Each of a robot's two swinging front arms has a small endless track that grips stair edges. Widths are measured outward from the inner face of its drive pulley.

- Pulley: radius 72 mm, 26 mm wide, 38 grooves in each of two rows, half a pitch apart. The rows lie at 3.7 to 17.3, and from 22.7 to the pulley's end. Grooves are 7.1 mm wide at the rim, 4.5 at the bottom and 3.4 deep.
- Two plain rollers of radius 29 mm, 235 mm away, adjustable by 3 mm each way, at 5.8 to 15.3 and 25.3 to 34.8.
- A fixed guide rib at 17.25 to 22.75 follows the straight runs inside.
- Room: 0 to 38.
- Pull up to 210 N at 1 m/s, in wet, grit and mud.
- 80 a year.

A toothed endless band with grip outside has to be moulded, even at 80 a year. I use natural rubber, and press it round an aramid cord ply so that the rubber doesn't carry the pull.

The cord lies 1 mm from the inner face, so its radius on the pulley is 73 mm and the pitch 12.07 mm. The loop is 810 mm long there, which makes 67 teeth.

The band is 32 mm wide and 3 mm thick. Two rows of teeth, each 13 mm wide, leave a 6 mm channel for the guide rib, which stops the track walking off. The outer row has only 3 mm on the pulley, so I count on the inner one: 21 teeth in mesh give 1,500 mm² of root, or 0.14 MPa at 210 N.

The teeth are 3 mm high and run on their tips over the plain rollers. Outside are 25 cleats, 2.5 mm high.

The model, in CadQuery:

```python
"""Flipper track. The drive pulley's axis is x = y = 0 and its inner face z = 202; z runs outward, and x toward the rollers."""

import math
import cadquery as cq

CLEATS = 25
CORD, CORD_COVER = (0.7, 1.3), 1.5  # the ply, from a belt's inner face, and the rubber over its outer edge
FLIPPER, PULLEY_R, IDLER_R = 235, 72, 29
BELT_Z, BELT_T, BELT_CLEAT = (206, 238), 3, 2.5
BELT_ROWS = [(206, 219), (225, 238)]
BELT_TEETH = 67
BELT_TOOTH = (5.5, 3.5, 3)


def polar(r, angle):
    return (r * math.cos(math.radians(angle)), r * math.sin(math.radians(angle)))


def loop(r0, r1, length, start, end):
    """A solid round two circles, the second at x = length, between two levels."""
    turn = 90 - math.degrees(math.asin((r0 - r1) / length))
    (ax, ay), (bx, by) = polar(r0, turn), polar(r1, turn)
    return (
        cq.Workplane("XY", origin=(0, 0, start))
        .moveTo(ax, ay)
        .threePointArc((-r0, 0), (ax, -ay))
        .lineTo(length + bx, -by)
        .threePointArc((length + r1, 0), (length + bx, by))
        .close()
        .extrude(end - start)
    )


def tooth(base, tip, height):
    """A belt's tooth on the line x = 0, pointing to -x; a negative height makes a cleat."""
    sunk = math.copysign(0.6, height)
    half = [(sunk, base / 2), (0, base / 2), (-height, tip / 2)]
    points = half + [(x, -y) for x, y in reversed(half)]
    return points + points[:1]


def along_loop(r0, r1, length, count, depth, first=0):
    """Even places round a belt whose cord lies depth outside the two radii, from first pitches past its far end."""
    turn = 90 - math.degrees(math.asin((r0 - r1) / length))
    arc, run = math.radians(turn) * (r1 + depth), length * math.sin(math.radians(turn))
    half = arc + run + math.radians(180 - turn) * (r0 + depth)
    for k in range(count):
        s = 2 * half * (k + first) / count
        side, s = (1, s) if s <= half else (-1, 2 * half - s)
        if s <= arc:
            angle, centre, r = math.degrees(s / (r1 + depth)), length, r1
        elif s <= arc + run:
            share = (s - arc) / run
            angle, centre, r = turn, length * (1 - share), r1 + (r0 - r1) * share
        else:
            angle, centre, r = turn + math.degrees((s - arc - run) / (r0 + depth)), 0, r0
        x, y = polar(r, side * angle)
        yield cq.Location((centre + x, y, 0), (0, 0, 1), side * angle)


BELT_LOOP = (PULLEY_R, IDLER_R + BELT_TOOTH[2], FLIPPER)
STAGGER = (0.5, 0)  # in pitches, for the inner and the outer row of teeth


def tooth_row(places, form, start, end):
    row = cq.Sketch().push(list(places)).polygon(tooth(*form))
    return cq.Workplane("XY", origin=(0, 0, start)).placeSketch(row).extrude(end - start)


def cord_ply(run, width):
    r0, r1, length = run
    span = (width[0], width[1] - CORD_COVER)
    return loop(r0 + CORD[1], r1 + CORD[1], length, *span).cut(loop(r0 + CORD[0], r1 + CORD[0], length, *span))


run = BELT_LOOP
thickness = BELT_T
width = BELT_Z
rows = BELT_ROWS
teeth = BELT_TEETH
form = BELT_TOOTH
cleat = (6, 2.5, -BELT_CLEAT)

r0, r1, length = run
cleat_places = [place * cq.Location((thickness, 0, 0)) for place in along_loop(*run, CLEATS, thickness)]
part = (
    loop(r0 + thickness, r1 + thickness, length, *width)
    .cut(loop(*run, *width))
    .union(tooth_row(cleat_places, cleat, *width))
)
for span, first in zip(rows, STAGGER):
    part = part.union(tooth_row(along_loop(*run, teeth, 1, first), form, *span))

result = part.cut(cord_ply(run, width))
```
